This is the outer side of a robot's right-hand track frame, 40 a year. It holds the outer ends of the wheel axles and, with an inner plate, makes the frame.

Coordinates are x forward from the unit's tail and z up from the floor. The outer face lies in one plane; the inner plate is 67 mm inboard of it, and the track's blocks come within 8 mm.
- Road wheels: M8 studs at x = 114, 258, 402, 546 and 690, z = 81.
- Nose wheel: M8 bolt, adjustable from x = 801 to 833, z = 153.
- Pivot bush: 24.8 mm, at (341, 149), welded in.
- Tail guard: M6 bolts at (24, 122) and (149, 160).
- A bracket stands on the top edge at z = 175, from x = 723.5 to 780.5. A tensioner tab is welded to the front edge at x = 847, z = 135 to 171.

The space from x = 145 to 723 and z = 165 to 180 is free right across to the inner plate. Stay 50 mm off the floor. One wheel can put 220 N into this side. Mud and water are normal.

Two separate flat plates would rack against each other, so I use the free space above the road wheels to join them. The skirt's top edge is folded inward from x = 175 to 716 and reaches the full 67 mm to the inner plate, where it is welded. The fold also keeps soil off the wheels. Slots 3 mm wide at both ends let it bend without tearing the edge.

The sheet is 3 mm S235, laser-cut and bent, then welded and painted. It leaves 5 mm to the track's blocks. A 220 N wheel load on an M8 stud presses the hole's edge with 220 / (8 x 3) = 9 MPa.

Axle holes are 9 mm. The nose axle has a slot of the same width for its 32 mm of travel, and the bush hole is 25 mm for an easy fit before welding. The lower edge is at z = 60, and the front corner slopes up to z = 112.

The part in FreeCAD (millimetres):

```python
"""Right skirt. Drawn lying down: x is forward and y is up from the floor; the outer face is on z = 0 and the fold reaches inboard, toward -z."""

import math
import FreeCAD as App
import Part
from FreeCAD import Vector

CLEAR = {2: 2.2, 2.5: 2.7, 3: 3.4, 4: 4.5, 5: 5.5, 6: 6.6, 8: 9}  # clearance holes
UP = Vector(0, 0, 1)
NOSE_WHEEL = (813, 153)
ROAD_Z = 81
ROAD_WHEELS = [(114 + 144 * k, ROAD_Z) for k in range(5)]
SKIRT_Y, SKIRT_T = 180, 3  # outer face
INNER_Y, INNER_T = 109, 4  # face toward the chassis
FRAME_GAP = SKIRT_Y - SKIRT_T - INNER_Y - INNER_T
FRAME_BOTTOM, FRAME_TOP, FRAME_FRONT = 60, 175, 847
FRAME_LOWER = [(8, 132), (8, FRAME_BOTTOM), (775, FRAME_BOTTOM), (FRAME_FRONT, 112), (FRAME_FRONT, FRAME_TOP)]
FRAME_SHOULDER = (60, FRAME_TOP)
COVER_X = (175, 716)  # the skirt's folded top
SKIRT_HOLES = [((555, 154), 16), ((596, 154), 16), *(((251 + 227 * k, 159), 6) for k in range(3))]
TENSION_SLOT = (-12, 20)  # travel of the nose axle: forward it takes up 2% of wear, and the whole is more than a block's two links
PIVOT = (341, 149)
BUSH_D = 24.8
GUARD_BOLTS = [(24, 122), (149, 160)]


def pierce(d, points):
    """Round holes in the sheet."""
    return [Part.makeCylinder(d / 2, SKIRT_T, Vector(x, y, 0)) for x, y in points]


def outline(*points):
    """A polygon of sheet."""
    corners = [Vector(x, y, 0) for x, y in points]
    return Part.Face(Part.makePolygon(corners + corners[:1])).extrude(UP * SKIRT_T)


def bar(a, b, width):
    """A round-ended slot in the sheet."""
    a, b = Vector(*a, 0), Vector(*b, 0)
    tip = (b - a).normalize() * (width / 2)
    side = UP.cross(tip)
    edges = [
        Part.LineSegment(a - side, b - side).toShape(),
        Part.Arc(b - side, b + tip, b + side).toShape(),
        Part.LineSegment(b + side, a + side).toShape(),
        Part.Arc(a + side, a - tip, a - side).toShape(),
    ]
    return Part.Face(Part.Wire(edges)).extrude(UP * SKIRT_T)


def flange(start, end, height, t):
    """A square fold in sheet that lies on the XY plane, left of start to end. Its outside stands on that line, and the sheet stops r + t short of it."""
    r, a, b = t, Vector(*start, 0), Vector(*end, 0)
    inward = UP.cross((b - a).normalize())

    def at(u, v):
        return a + inward * u + UP * v

    c = r + t
    outer = c - c * math.sqrt(0.5)
    inner = c - r * math.sqrt(0.5)
    edges = [
        Part.Arc(at(c, 0), at(outer, outer), at(0, c)).toShape(),
        Part.LineSegment(at(0, c), at(0, height)).toShape(),
        Part.LineSegment(at(0, height), at(t, height)).toShape(),
        Part.LineSegment(at(t, height), at(t, c)).toShape(),
        Part.Arc(at(t, c), at(inner, inner), at(c, t)).toShape(),
        Part.LineSegment(at(c, t), at(c, 0)).toShape(),
    ]
    return Part.Face(Part.Wire(edges)).extrude(b - a)


def axle_holes():
    return [
        *pierce(CLEAR[8], ROAD_WHEELS),
        bar(*((NOSE_WHEEL[0] + dx, NOSE_WHEEL[1]) for dx in TENSION_SLOT), CLEAR[8]),
        *pierce(BUSH_D + 0.2, [PIVOT]),
    ]


def make_left_skirt():
    fold = FRAME_TOP - 2 * SKIRT_T
    skirt = outline(*FRAME_LOWER, FRAME_SHOULDER)
    corners = [e for e in skirt.Edges if abs(e.CenterOfMass.z - SKIRT_T / 2) < 0.01]
    skirt = skirt.makeFillet(5, corners)
    skirt = skirt.cut(outline((COVER_X[0], fold), (COVER_X[1], fold), (COVER_X[1], FRAME_TOP), (COVER_X[0], FRAME_TOP)))
    for x in (COVER_X[0] - SKIRT_T / 2, COVER_X[1] + SKIRT_T / 2):  # bend reliefs
        skirt = skirt.cut(bar((x, fold - 1), (x, FRAME_TOP), SKIRT_T))
    holes = axle_holes() + pierce(CLEAR[6], GUARD_BOLTS)
    for at, d in SKIRT_HOLES:
        holes += pierce(d, [at])
    skirt = skirt.cut(holes)
    top = flange((COVER_X[1], FRAME_TOP), (COVER_X[0], FRAME_TOP), SKIRT_T + FRAME_GAP, SKIRT_T)
    return skirt.fuse(top).removeSplitter()


result = make_left_skirt().mirror(Vector(0, 0, 0), UP)
Part.show(result)
```
